People work beside this robot arm, and the cap covers the electronics at the end of one of its joints. It stands on a ring 148 mm across, with a lip 142.4 across and 2 high, whose top plane rises 20.7 degrees toward the arm's branch; from where that plane crosses the joint's axis, three pillars with M3 threads end at 30.6, standing 38.3 from the axis, 60 degrees to either side of the branch and opposite it, and nothing else inside is higher than 20. It bears only knocks and hands, and 120 a year are needed.

A cup with a slanted rim and inner bosses, 120 times a year, is cheapest without a tool. It is printed in PA12 powder and painted.

The wall is 2.5, so the inside is 143 and goes over the ring's lip with 0.3 to spare. The rim follows the slope: the side is 9 mm high at the branch and 65 opposite. The top lies at 37, and its edge is rounded by 8 for the people beside it.

Three bosses, 10 across, reach down to the pillars at 30.6. Each has a 6.5 pocket, 4.2 deep, so that no screw head stands out, and 2.2 mm of plastic stay under the head.

The part in build123d (millimetres):

```python
"""Large cap. The ring's top plane crosses the joint's axis at z = 151; the brief's heights count from there."""

import math
from types import SimpleNamespace as Sizes
from build123d import *

def joint_size(**given):
    """One size of joint. z runs along its axis, from the seam at the output to the cap; the branch points along x."""
    s = Sizes(**given)
    s.r, s.bore_r = s.d / 2, s.bore / 2
    s.z_pilot = s.z_gear + s.pilot_h
    s.z_seat = s.z_gear + s.carrier_t
    s.z_wave = s.z_pilot - 0.5 - s.wave_l
    s.z_nose = s.z_wave - 3.5 - s.seal[2]
    s.z_front = s.z_pilot + s.seal[2] + 2
    s.z_stator = s.z_front + s.bearing[2] + 1
    s.z_rear = s.z_stator + s.stator_l
    s.z_fixed = s.z_rear + 2
    s.z_brake = s.z_fixed + s.bearing[2]
    s.z_rings = s.z_brake + s.brake_l + 0.5
    s.z_clip = s.z_rings + 1.3
    s.z_bridge = s.z_brake + s.brake_l + 9
    s.z_head = s.z_bridge - BOARD_T
    s.z_mouth = s.z_head + s.tube_bearing[2] + 0.4
    s.z_board = s.z_bridge + BRIDGE.t + BRIDGE.gap
    s.z_boss = s.z_board + BOARD_T + s.cap_pillar
    s.wall_circle = (s.stator + s.carrier) / 4
    s.shaft_end, s.rotor_seat = s.bearing[0] - 1, s.bearing[0] + 2.5
    s.z_hub_shim, s.z_gap_shim = s.z_brake + s.brake_l - 2.1, s.z_head - ENCODER_GAP - ENCODER_T - GAP_SHIM
    s.ring_seat, s.z_ring_seat = s.bore + 1, round(s.z_cut - s.bore_r * math.tan(math.radians(SLANT))) - 2 * RING_LIP
    return s


BOARD_T, CAP_WALL, SLANT, RING_LIP = 1.6, 2.5, 24, 4
BRIDGE = Sizes(t=3, gap=0.5, arm=9, boss=7, wall=1.5, heat_angle=135)
ENCODER_GAP, ENCODER_T = 0.6, 1.6
GAP_SHIM = 1
PILLAR_ANGLE = 60
LARGE = joint_size(name="Large", d=148, long=188, z_branch=96, z_cut=138, trim=(8, 18), crown=8, plug=0, bore=139, socket=134, socket_l=13, seam_screws=(12, 5, 14),
                   gear=32, ratio=120, gear_d=138, gear_body=113, cup=80, hub=98, z_flange=15, z_gear=53.5, pilot=90, pilot_h=5, wave_l=18.5, gear_screws=(12, 6, 60, 125), out_screws=(8, 8, 18, 72), out_l=28, dowel=5,
                   carrier=98, carrier_t=11.5, ring_t=13, stator=85, stator_l=33, rotor=51, bearing=(25, 37, 7), bearing_name="6805", tube=(18, 14), tube_bearing=(17, 23, 4), tube_bearing_name="6703", brake=68, brake_l=18,
                   pillar_r=38.3, cap_pillar=35, board=96, board_hole=22, rings=(44, 32), heat=(26, 40, 38), plugs="Large", cores=("Large", "Large"), mouths=(16, 36), notch=(42, 10), lead_hole=10,
                   seal=(25, 32, 4), nose_seal=(22, 28, 4), watts=750, rpm=2400, brake_nm=3, rated=260, peak=400, tilt=500, grams=(3600, 620, 190, 330))
CLEARANCE = {2: 2.4, 3: 3.4, 4: 4.5, 5: 5.5, 6: 6.6, 8: 9, 10: 11}
BELOW = (Align.CENTER, Align.CENTER, Align.MAX)


def tan(degrees):
    return math.tan(math.radians(degrees))


def polar(r, degrees):
    return r * math.cos(math.radians(degrees)), r * math.sin(math.radians(degrees))


def spot(at, out):
    """The mouth of a hole, or the seat of a screw: z points out of the metal."""
    return Plane(at, z_dir=out).location


def circle_of(count, diameter, z, start=0.0, down=False):
    return [spot((*polar(diameter / 2, start + 360 * k / count), z), (0, 0, -1 if down else 1)) for k in range(count)]


def outline(corners):
    """A face through corners (x, y), or (x, y, radius) where they are rounded."""
    ends = []
    for before, (x, y, *r), after in zip([corners[-1], *corners], corners, [*corners[1:], corners[0]]):
        p = Vector(x, y)
        if r and r[0]:
            u, v = (Vector(*before[:2]) - p).normalized(), (Vector(*after[:2]) - p).normalized()
            half = math.acos(u.dot(v)) / 2
            ends.append([p + u * (r[0] / math.tan(half)), p + (u + v).normalized() * (r[0] / math.sin(half) - r[0]), p + v * (r[0] / math.tan(half))])
        else:
            ends.append([p])
    with BuildSketch() as sketch:
        with BuildLine():
            for here, ahead in zip(ends, [*ends[1:], ends[0]]):
                if len(here) == 3:
                    ThreePointArc(*here)
                if (here[-1] - ahead[0]).length > 1e-6:
                    Line(here[-1], ahead[0])
        make_face()
    return sketch.sketch


def turned(profile, plane=Plane.XY, mode=Mode.ADD):
    """Revolves corners (radius, height) about the plane's normal."""
    revolve(Plane(plane.origin, plane.x_dir, -plane.y_dir) * outline(profile), Axis(plane.origin, plane.z_dir), mode=mode)


def bore(spots, d, depth):
    with Locations(*spots):
        Cylinder(d / 2, depth, align=BELOW, mode=Mode.SUBTRACT)


def pillar_spots(s, z):
    return circle_of(3, 2 * s.pillar_r, z, PILLAR_ANGLE)


def slanted(s, lift=0.0, upper=False):
    """The wedge's plane: the housing's rim, or the cap's."""
    rise = tan(SLANT) - upper * (s.trim[1] - s.trim[0]) / s.d
    return Plane((0, 0, s.z_cut + lift + upper * sum(s.trim) / 2), (1, 0, rise), (-rise, 0, 1))


s = LARGE

z, top = s.z_cut - s.r, s.long
with BuildPart() as cap:
    turned([(s.r - CAP_WALL, z), (s.r, z), (s.r, top, s.crown), (0, top), (0, top - CAP_WALL), (s.r - CAP_WALL, top - CAP_WALL, s.crown - CAP_WALL)], Plane(Rot(0, 0, 180)))
    split(bisect_by=slanted(s, upper=True), keep=Keep.TOP)
    with Locations(*pillar_spots(s, top - 1)):
        Cylinder(5, top - 1 - s.z_boss, align=BELOW)
    bore(pillar_spots(s, top), CLEARANCE[3], top - s.z_boss)
    bore(pillar_spots(s, top), 6.5, top - s.z_boss - 2.2)
    if s.plug:
        bore([Pos(0, 0, top)], s.plug + 0.6, 1)
        bore([Pos(0, 0, top)], s.plug - 14, CAP_WALL)

result = cap.part
```
